Please design the base of a plotter's carriage. It lies over a 20 mm square beam, underside 10.9 above the beam's axis. Datum: x from the carriage's middle, y rearward from that axis.
- Four wheels hang below on M5 axles: front (±30, -15.85), rear (±30, 15.85). The rear ones sit on eccentrics with 7.1 spigots, centred at x = ±29.5.
- A NEMA 17 motor stands on top at y = 34.5, shaft down: pilot 22, M3 on 31 square. It must slide 1.5 each way along y to tension the belt.
- The pen head's bracket rests on top, with M3 screws at (±12, -7). Its leg and the head, 43 wide, pass down through this level from y = -17 forward.
- A microswitch on top: M2 at x = -30.7, y = -8.25 and -1.75.
- The travel stop meets the left edge at x = -37, y = 8.5, with 25 N.

Everything it carries weighs 0.6 kg. Annual need: 2,000.

Wheels below and motor, switch and bracket above all seat on one level, so this is a flat 3 mm plate of 5052-H32, laser-cut and anodised.

The main part is 74 x 46, which puts the left edge on the stop. A tongue 43 wide runs back to y = 57.5 and supports the motor even at the rear end of its slide. The pilot and screw holes are slots, 3 mm longer than wide.

At the front, a notch 45 wide reaches back to y = -16 and leaves the head 1 mm of play at its sides and back. It brings the head close to the beam. The arms beside it are 14.5 wide, with at least 4 mm of metal round the axle threads.

The front axles screw straight into M5 threads and fix the carriage's line; the rear holes are 7.2 for the eccentrics. These holes and the M2 and M3 threads are made in a jig after cutting.

CAD program (CadQuery, mm):

```python
"""Carriage plate."""

import math
import cadquery as cq

PROFILE = 20
VEE_W = 9.2
M3_CLEAR = 3.4
WHEEL_D = 15.2
WHEEL_CROWN = 5.8
WHEEL_PRELOAD = 0.05  # the eccentrics press the tyres into the vee
AXLE_LEVEL = PROFILE / 2 + WHEEL_D / 2 - (VEE_W - WHEEL_CROWN) / 2 - WHEEL_PRELOAD
ECCENTRIC = 0.5
ECCENTRIC_HOLE = 7.2
PLATE_T = 3
MOTOR_PITCH = 31
MOTOR_PILOT = 22
PILOT_HOLE = MOTOR_PILOT + 0.4
PULLEY_LEVEL = 34.5  # from the profile's axis
TAKE_UP = 1.5  # the X motor slides so far each way, to tension its belt
GANTRY_Y = 220
X_WHEEL_PITCH = 60
CARRIAGE_W, CARRIAGE_L, CARRIAGE_R = 74, 46, 6
NOTCH_PLAY, NOTCH_R = 1, 1.5  # the head hangs in a notch between the front wheels
BRACKET_T = 3
BRACKET_SCREW_X = 12
BRACKET_SCREW_Y = 13
SWITCH_PITCH = 6.5
LEVER_Y = 5.3
LEVER_L = 20
LEVER_T = 0.3
LEVER_AT_STOP = 2.5
LEVER_SLOPE = math.radians(LEVER_AT_STOP)
X_SWITCH_X, X_SWITCH_Y = LEVER_Y + LEVER_L * math.sin(LEVER_SLOPE) + LEVER_T / 2 - CARRIAGE_W / 2, -5
HEAD_Y = GANTRY_Y - 20  # the head plate's rear face
HEAD_W = 43


def motor_face(plate, take_up):
    """Pilot and screw holes for a NEMA 17 flange, drawn out along y as the motor slides."""
    face = plate.faces(">Z").workplane(origin=(0, PULLEY_LEVEL, 0))
    return (
        face.slot2D(2 * take_up + PILOT_HOLE, PILOT_HOLE, 90)
        .rarray(MOTOR_PITCH, MOTOR_PITCH, 2, 2)
        .slot2D(2 * take_up + M3_CLEAR, M3_CLEAR, 90)
        .cutThruAll()
    )


def carriage_blank(thickness):
    seat = cq.Workplane("XY").box(
        HEAD_W, PULLEY_LEVEL + TAKE_UP + HEAD_W / 2, thickness, centered=(True, False, False)
    )  # the X motor's seat
    notch_w = HEAD_W + 2 * NOTCH_PLAY
    notch_y = HEAD_Y + BRACKET_T + NOTCH_PLAY - GANTRY_Y
    notch = (
        cq.Workplane("XY")
        .center(0, notch_y - CARRIAGE_L / 2)
        .rect(notch_w, CARRIAGE_L)
        .extrude(thickness)
    )
    blank = (
        cq.Workplane("XY")
        .box(CARRIAGE_W, CARRIAGE_L, thickness, centered=(True, True, False))
        .union(seat)
        .edges("|Z")
        .fillet(CARRIAGE_R)
        .cut(notch)
    )
    notch_corners = cq.selectors.BoxSelector(
        (-notch_w / 2 - 1, -CARRIAGE_L / 2 - 1, -1), (notch_w / 2 + 1, notch_y + 1, thickness + 1)
    )
    blank = blank.edges("|Z").edges(notch_corners).fillet(NOTCH_R)
    return motor_face(blank, TAKE_UP)


CARRIAGE_ECCENTRICS = [(k * (X_WHEEL_PITCH / 2 - ECCENTRIC), AXLE_LEVEL, ECCENTRIC_HOLE) for k in (-1, 1)]
CARRIAGE_THREADS = [hole for k in (-1, 1) for hole in ((k * X_WHEEL_PITCH / 2, -AXLE_LEVEL, 5), (k * BRACKET_SCREW_X, HEAD_Y + BRACKET_SCREW_Y - GANTRY_Y, 3), (X_SWITCH_X, X_SWITCH_Y + k * SWITCH_PITCH / 2, 2))]
holes = CARRIAGE_ECCENTRICS + CARRIAGE_THREADS

part = carriage_blank(PLATE_T)
for x, y, d in holes:
    part = part.faces(">Z").workplane(origin=(x, y, 0)).hole(d)

result = part
```
